This upright wall runs lengthwise in a rack-carrying robot and joins its floor plate to the top rail; 400 are needed a year. Measured from the wheel axle's centreline lengthwise and from the floor upwards, the floor plate's top is at 43 mm and the rail's underside at 200 mm. Two 25 mm pivot pins pass through at ±220 mm, 80 mm high, each loading the wall with up to 4.6 kN. An 80 mm square motor crosses it at 0, 80 mm high, and moves 10 mm up and down, tilting lengthwise by up to 2.6° as it does. Caster mountings below reach 118 mm high between 308 and 402 mm from the axle, at both ends. A scanner's support is attached near one end by two M6 screws, 32 mm apart lengthwise and centred at 361 mm and 161 mm high, at the front on one side of the robot and at the rear on the other. Bending over the motor reaches 350 N·m.

One wall has to serve both sides of the robot, so I make it symmetrical about the axle, with threads for the scanner's support at both ends. It is 8 mm S235, laser cut and welded in. The pin holes are reamed after welding, so that they line up.

The motor's opening is 120 mm wide and reaches 140 mm high, which leaves 8 mm over the motor at the top of its travel. The 60 mm of plate above it takes 350 N·m at 73 MPa, without help from the rail. At a pin the bearing stress is 4600 / (25 × 8) = 23 MPa.

Beyond 262 mm the lower edge steps up to 140 mm and clears the caster mountings by 22 mm. The inner corners of these steps have a 15 mm radius. Two windows of 100 × 90 mm take out about 1.1 kg.

CAD program (CadQuery, mm):

```python
"""Side web, drawn lying flat: x runs lengthwise from the wheel axle, y upwards from the floor, z through the plate."""

import cadquery as cq

SIDES = (-1, 1)
CORNERS = [(a, b) for a in SIDES for b in SIDES]
SKIRT_Z = 35
SCANNER_Y = 361
SCANNER_Z = 184
PLATE_T = 8
RAIL_Z = 200
FLOOR_Z = SKIRT_Z + PLATE_T
WEB_HEEL_Y = 262
WEB_NOSE_Y = 391
BRACKET_SCREW_DROP = 23
BRACKET_SCREW_Y = 16
WHEEL_D = 160
AXLE_Z = WHEEL_D / 2
PIVOT_Y = 220
PIVOT_Z = AXLE_Z
PIVOT_D = 25


def both_halves(right):
    """The corners of an outline that is symmetric about x = 0."""
    return [*right, *[(-x, y) for x, y in right[::-1]]]


WEB_PIVOTS = [(s * PIVOT_Y, PIVOT_Z) for s in SIDES]
WEB_TAPS = [(a * SCANNER_Y + b * BRACKET_SCREW_Y, SCANNER_Z - BRACKET_SCREW_DROP) for a, b in CORNERS]

arch, clear_z = 60, 140
rear = [(arch, clear_z), (arch, FLOOR_Z), (WEB_HEEL_Y, FLOOR_Z), (WEB_HEEL_Y, clear_z), (WEB_NOSE_Y, clear_z), (WEB_NOSE_Y, RAIL_Z)]

windows = (
    cq.Workplane("XY")
    .pushPoints([(s * 135, 120) for s in SIDES])
    .rect(100, 90)
    .extrude(PLATE_T)
    .edges("|Z")
    .fillet(20)
)

result = (
    cq.Workplane("XY")
    .polyline(both_halves(rear))
    .close()
    .extrude(PLATE_T)
    .edges("|Z")
    .filter(lambda e: abs(e.Center().x) < WEB_NOSE_Y - 1 and e.Center().y > FLOOR_Z + 1)
    .fillet(15)
    .cut(windows)
    .faces(">Z")
    .workplane(origin=(0, 0, PLATE_T))
    .pushPoints(WEB_PIVOTS)
    .hole(PIVOT_D)
    .pushPoints(WEB_TAPS)
    .hole(6)
)
```
